- Holds the upper bearings of a lift's vertical ball screw, below the motor.
- Hangs from four posts, 20 mm in diameter, at the corners of a 104 x 36 mm rectangle about the screw's axis. Each ends in a spigot 11.97 mm in diameter and 4 mm long, with an M6 screw through it that reaches 20 mm below the post's shoulder.
- Bearings: two angular-contact, 15 x 32 x 9 mm, with a 0.5 mm shim. A cover above them uses M3 screws on a 33 mm square.
- The 20 mm screw passes down through the plate. A polyurethane buffer, 40 mm across, is glued underneath.
- Two ties of the moving saddle pass the plate's long sides, 62 mm apart.
- Load: 1,200 N up or down. Twenty a year.

The passing ties set the width: 58 mm leaves 2 mm on each side. A length of 130 mm gives the posts full support.

The plate is milled from 6061, 25 mm thick. The bearing seat is 18.5 mm deep, so pair and shim end flush under the cover, with 6.5 mm of floor below. A 25 mm throat clears the screw and leaves a 3.5 mm ledge for the outer ring.

Bending is mild. With 600 N at each pair of posts, 52 mm out, the metal beside the bore sees 31,200 N mm / 2,700 mm³ = 12 MPa.

Bearing seat and the four 12 mm spigot seats are bored from the same side, so the posts set the screw's position. The M6 threads run through to the underside.

The part in FreeCAD (millimetres):

```python
"""Hanger plate."""

import FreeCAD as App
import Part
from FreeCAD import Vector

PITCH = {2: 0.4, 3: 0.5, 4: 0.7, 5: 0.8, 6: 1, 8: 1.25, 10: 1.5}
TAP_DRILL = {3: 2.5, 4: 3.3, 5: 4.2, 6: 5, 8: 6.8}
LEAD_IN = 0.4
SHIM = 0.5  # DIN 988; each is picked at assembly, 0.1 to 1 thick, to take up the tolerances of its stack
B7002 = dict(d=32, width=9)
HANGER = dict(length=130, width=58, thick=25, corner=8, throat=25, posts=(104, 36), seat=12, spigot_length=4)
LIFT_COVER = dict(bolts=33)
WAYS = {"+Z": Vector(0, 0, 1), "-Z": Vector(0, 0, -1)}
SIDES = (-1, 1)


def on(face, level, spots=((0, 0),)):
    """Places on a face, each a point and the direction into the material."""
    return [(Vector(x, y, level), WAYS[face] * -1) for x, y in spots]


def grid(a, b):
    """The corners of a rectangle."""
    return [(i * a / 2, j * b / 2) for i in SIDES for j in SIDES]


def block(x, y, z, corner):
    """A plate about the z axis with its top at 0 and rounded upright edges."""
    box = Part.makeBox(x, y, z, Vector(-x / 2, -y / 2, -z))
    return box.makeFillet(corner, [e for e in box.Edges if e.BoundBox.ZLength > z / 2])


def hole(shape, places, d, depth, kind="drill"):
    """A hole into each place. Kinds: drill, tap, seat (bored H7). Seats have a lead-in."""
    shape = shape.cut([Part.makeCylinder(d / 2, depth, point, way) for point, way in places])
    if kind == "seat":
        shape = shape.cut([Part.makeCone(d / 2 + LEAD_IN, d / 2, LEAD_IN, point, way) for point, way in places])
    return shape


def tapped(shape, places, m, depth, through=False):
    shape = hole(shape, places, m, depth, "tap")
    if not through:
        shape = hole(shape, places, TAP_DRILL[m], depth + 2.5 * PITCH[m])
    return shape


h = HANGER
plate = block(h["length"], h["width"], h["thick"], h["corner"])
plate = hole(plate, on("+Z", 0), h["throat"], h["thick"])
plate = hole(plate, on("+Z", 0), B7002["d"], 2 * B7002["width"] + SHIM, "seat")  # two 7002 bearings
plate = tapped(plate, on("+Z", 0, grid(LIFT_COVER["bolts"], LIFT_COVER["bolts"])), 3, 8)
plate = hole(plate, on("+Z", 0, grid(*h["posts"])), h["seat"], h["spigot_length"] + 1, "seat")
plate = tapped(plate, on("-Z", -h["thick"], grid(*h["posts"])), 6, h["thick"] - h["spigot_length"] - 1, through=True)

result = plate.removeSplitter()
Part.show(result)
```
